A hirer fits an aircraft's tail by hand, and this ring draws it home and keeps it there. Measure aft from the body's rear face. The fixed socket has a 42 mm flange that ends at 3 mm, then a male M38 x 1 thread from 6 to 17 mm. The tail's ferrule butts on the socket's end with a flange 36 mm across, from 17 to 20 mm. Behind it runs the 30 mm tail tube, on which the ring stays when the tail is off. A sprung 4 mm pin in the body also drops into the ferrule, and holds the tail on should the ring work loose.

Tightened by hand to about 2 N m, it clamps with some 260 N; the socket's bore takes the bending. It must not shake loose in flight, and must turn with cold or wet fingers. 120 a year.

It is a union nut, turned in aluminium 6061-T6 and anodised, so that it stays light and its thread stands repeated use.

It starts at 4 mm, which leaves 1 mm to the socket's flange, so it always tightens on the ferrule. An inner shoulder at 20 mm presses on the ferrule's flange, at about 1 MPa under 260 N. The outside is 42 mm, level with the socket's flange, and leaves 2 mm of wall over the thread. The knurled grip runs to 28 mm; from there it tapers to 34.2 mm at 43.6. Tightening to 2 N m takes 95 N round the grip, and on a smooth one wet fingers would slip. So it has a cut, straight knurl: 132 grooves along the ring, 1 mm apart and 0.4 mm deep, which lie square to the fingers' pull. They run out through the front chamfer and on the taper. Lands 0.2 mm wide between them keep the outside at 42 mm and spare the fingers sharp crests. Under the grooves, 1.6 mm of wall is left over the thread and 1.4 mm over the relief behind it.

The bore behind the shoulder is 30.6 mm, free on the tube. A groove there, 2 mm wide and 32.6 mm across, holds a 1.5 mm O-ring. It has 1.3 mm of room, so it is squeezed 13 % and drags on the tube, which resists shaking. The edges of the tapered end have 0.4 mm chamfers for the hand.

CAD program (CadQuery, mm):

```python
"""Tail collar. A knurled union nut, turned by hand; its thread is drawn plain. Its O-ring drags on the tail tube, so that shaking does not turn it."""

import cadquery as cq

EDGE_BREAK = 0.4  # chamfer on turned edges that a hand meets
SOCKET_OUT = 17
SOCKET_THREAD = 38
TAIL_FLANGE = 3
COLLAR_D, COLLAR_TIP, COLLAR_BORE, COLLAR_START, COLLAR_GRIP, COLLAR_END = 42, 34.2, 30.6, 4, 28, 44
COLLAR_GROOVE = (22, 24)
COLLAR_GROOVE_D = 32.6
KNURL_COUNT, KNURL_DEPTH = 132, 0.4  # straight knurl, cut at 1 mm pitch


def turned(outside, inside):
    """A round body about X from its outside and inside profiles (x, radius), both in rising x."""
    return cq.Workplane("XY").polyline(inside + outside[::-1]).close().revolve(360, (0, 0, 0), (1, 0, 0))


THREAD_R = SOCKET_THREAD / 2
FERRULE_END = SOCKET_OUT + TAIL_FLANGE
TAIL_COLLAR = [(COLLAR_START, COLLAR_D / 2 - 0.5), (COLLAR_START + 0.5, COLLAR_D / 2), (COLLAR_GRIP, COLLAR_D / 2),
               (COLLAR_END - EDGE_BREAK, COLLAR_TIP / 2), (COLLAR_END, COLLAR_TIP / 2 - EDGE_BREAK)]
TAIL_COLLAR_INSIDE = [(COLLAR_START, THREAD_R), (SOCKET_OUT, THREAD_R), (SOCKET_OUT, THREAD_R + 0.2), (FERRULE_END, THREAD_R + 0.2), (FERRULE_END, COLLAR_BORE / 2),
                      (COLLAR_END - EDGE_BREAK, COLLAR_BORE / 2), (COLLAR_END, COLLAR_BORE / 2 + EDGE_BREAK)]

groove = (
    cq.Workplane("YZ", origin=(COLLAR_GROOVE[0], 0, 0))
    .circle(COLLAR_GROOVE_D / 2)
    .extrude(COLLAR_GROOVE[1] - COLLAR_GROOVE[0])
)
knurl = (
    cq.Workplane("YZ", origin=(COLLAR_START - 1, 0, 0))
    .polarArray(COLLAR_D / 2 + 0.05, 180 / KNURL_COUNT, 360, KNURL_COUNT)
    .polygon(4, 2 * (KNURL_DEPTH + 0.05))  # its inner corner cuts a 90 degree groove
    .extrude(COLLAR_GRIP - COLLAR_START + 3)  # the grooves run out on the taper
)

result = turned(TAIL_COLLAR, TAIL_COLLAR_INSIDE).cut(groove).cut(knurl)
```
